- Carries the control electronics of a radio-controlled mower, above its batteries. 300 a year.
- Datum: x rearward from the tray's front face, y from the machine's middle, z up from the mounting face.
- Spans two steel side walls 614 mm apart and joins both.
- M4 screws from above: fuse at x 34 and 110, y 157; contactor at x 36 and 108, y 245; receiver at x 46 and 118, y 66; control box at x 18.5 and 110.5, y -290 and -76.
- Three of the box's five cable glands point forward at y -228, -183 and -138, z 40; each is 28 mm across.
- Other cables come from the front at y 157, 210 and 262, z 43, in grommets for 35 mm holes. They must not pull on their terminals.
- The rear door's flanges slide in along both walls from x 109 on and need 4 mm each.
- The battery strap lies at z -17; the door's inner face at x 131.8.
- A cover closes over the tray. Its sides stand at y -310 and 310 inside, and from z 82 up its shoulders curve inward with a 40 mm inside radius.
- About 1 kg of equipment, shaken at 60 Hz.

The load is small, so stiffness against shaking and easy wiring decide the shape. I fold one laser-cut blank of 1.5 mm DC01, which welds to both walls and needs no tooling.

- The front wall rises 98 mm and the rear lip 14 mm. Both stiffen the 614 mm span.
- Ten 5.4 mm holes take M4 clinch nuts, since nobody can hold a nut between tray and batteries. The nuts hang to z -3.5, clear of the strap at -17.
- Each 35 mm grommet hole has two 8 x 3 slots 27 mm below its centre. A tie through them takes the pull off the terminals.
- An opening 140 mm wide, from z 18 to the top edge, lets the box drop in with its glands fitted.
- The rear corners are cut back 6 mm at each wall from x 104, so the door's flanges and their nuts pass.

The front wall's upper corners slope off, 28 mm at the top, to clear the cover's shoulders: at z 98 these come in to y 306.6, and a square corner at 307 would touch.

The part in OpenSCAD (millimetres):

```openscad
// Electrics tray, in the machine's coordinates: the brief's x = 0 is x = 313 here, and its z = 0 is z = 362.

$fn = 96;
eps = 0.1;

SIDES = [-1, 1];
CLINCH_SHANK = 5.4;  // M4 self-clinching nut
BODY_Y = 310;
WALL_T = 3;
TRAY_T = 1.5;
INNER_Y = BODY_Y - WALL_T;
TRAY_X0 = 313;
TRAY_X1 = 442;
TRAY_Z = 362;
TRAY_TOP_Z = 460;
LIP = 14;
GROMMET_HOLE = 35;
TIE_SLOT = [8, 3];
TIE_DROP = 27;
GROMMET_Z = 405;
TRAY_GROMMETS = [for (y = [157, 210, 262]) [y, GROMMET_Z]];
FUSE_AT = [385, 157];
FUSE_HOLES = 76;
CONTACTOR_AT = [385, 245];
CONTACTOR_HOLES = 72;
RECEIVER_AT = [395, 66];
RECEIVER_HOLES = 72;
BOX_AT = [377.5, -183];
BOX_EARS = [92, 214];
FRONT_GLANDS = [-45, 0, 45];

function pair(centre, dx, dy) = [for (s = SIDES) centre + s * [dx, dy] / 2];

function grid(centre, size) =
    [for (a = SIDES, b = SIDES) centre + [a * size[0], b * size[1]] / 2];

TRAY_SCREWS = concat(
    pair(FUSE_AT, FUSE_HOLES, 0),
    pair(CONTACTOR_AT, CONTACTOR_HOLES, 0),
    pair(RECEIVER_AT, RECEIVER_HOLES, 0),
    grid(BOX_AT, BOX_EARS)
);

module rounded(size, r) {
    offset(r = r) offset(delta = -r) square(size, center = true);
}

// The space inside the bent sheet, running on past its top.
module inside() {
    width = TRAY_X1 - TRAY_X0 - 2 * TRAY_T;
    height = TRAY_TOP_Z - TRAY_Z + 10;
    translate([(TRAY_X0 + TRAY_X1) / 2, TRAY_Z + height / 2])
        rounded([width, height], TRAY_T);
}

// The section of the bent sheet: a tall front, the floor and a low lip behind.
module section() {
    difference() {
        offset(r = TRAY_T) inside();
        inside();
        translate([TRAY_X0 - 1, TRAY_TOP_Z])
            square([TRAY_X1 - TRAY_X0 + 2, 20]);
        translate([TRAY_X1 - TRAY_T - 1, TRAY_Z + LIP])
            square([TRAY_T + 2, TRAY_TOP_Z - TRAY_Z]);
    }
}

// A grommet's hole, over two slots for the tie that grips its cables.
module cable_way() {
    circle(d = GROMMET_HOLE);
    for (p = pair([0, -TIE_DROP], 2 * TIE_SLOT[0], 0))
        translate(p)
            hull()
                for (s = SIDES)
                    translate([0, s * (TIE_SLOT[0] - TIE_SLOT[1]) / 2])
                        circle(d = TIE_SLOT[1]);
}

module front_openings() {
    for (p = TRAY_GROMMETS)
        translate(p) cable_way();
    // the control box's glands stand through here
    translate([BOX_AT[1], TRAY_TOP_Z])
        rounded([2 * FRONT_GLANDS[2] + 50, 2 * (TRAY_TOP_Z - TRAY_Z - 18)], 10);
    // under the shoulders
    for (s = SIDES)
        polygon([
            [s * INNER_Y, TRAY_TOP_Z - 68],
            [s * (INNER_Y + 1), TRAY_TOP_Z - 68],
            [s * (INNER_Y + 1), TRAY_TOP_Z + 1],
            [s * (INNER_Y - 28), TRAY_TOP_Z + 1],
            [s * (INNER_Y - 28), TRAY_TOP_Z]
        ]);
}

module tray() {
    difference() {
        rotate([90, 0, 0])
            linear_extrude(2 * INNER_Y, center = true)
                section();

        translate([TRAY_X0 - eps, 0, 0])
            rotate([90, 0, 90])
                linear_extrude(TRAY_T + 2 * eps)
                    front_openings();

        // the rear panel's flanges pass here
        for (s = SIDES)
            translate([TRAY_X1, s * INNER_Y, TRAY_Z])
                cube([50, 12, 40], center = true);

        for (p = TRAY_SCREWS)
            translate([p[0], p[1], TRAY_Z - TRAY_T - eps])
                cylinder(d = CLINCH_SHANK, h = TRAY_T + 2 * eps);
    }
}

tray();
```
